Cover the front of a small fan wheel after balancing. The hub's flat front is 27.6 mm across, and beyond that it rounds off at a 2 mm radius. Twelve pockets with balancing putty lie in it, and together they reach out to a 24 mm circle. All must be closed.

The wheel turns at 8,000 rpm in air of up to 35 °C. It has been balanced to within 0.25 g·mm, and the cover must not spoil that, even if it is put on 0.3 mm off centre by hand. The guard plane is 1 mm in front of the hub. We fit 30,000 a year.

A self-adhesive disc of PET film does this without any feature on the hub. It is cut with a steel-rule die, which suits a plain round outline.

At 27.5 mm across it uses nearly the whole flat and overlaps the pockets by 1.75 mm all round. The adhesive holds on this band and on the hub's middle.

The film is 0.1 mm thick, so the disc weighs about 0.08 g. Placed 0.3 mm off centre it adds 0.025 g·mm, a tenth of the balance limit. It would then lap about 0.25 mm onto the rounded edge, where the surface has dropped less than 0.02 mm, so it still lies down.

CAD program (CadQuery, mm):

```python
"""Label."""

import cadquery as cq

LABEL_D, LABEL_T = 27.5, 0.1

result = cq.Workplane("XY").circle(LABEL_D / 2).extrude(LABEL_T)
```
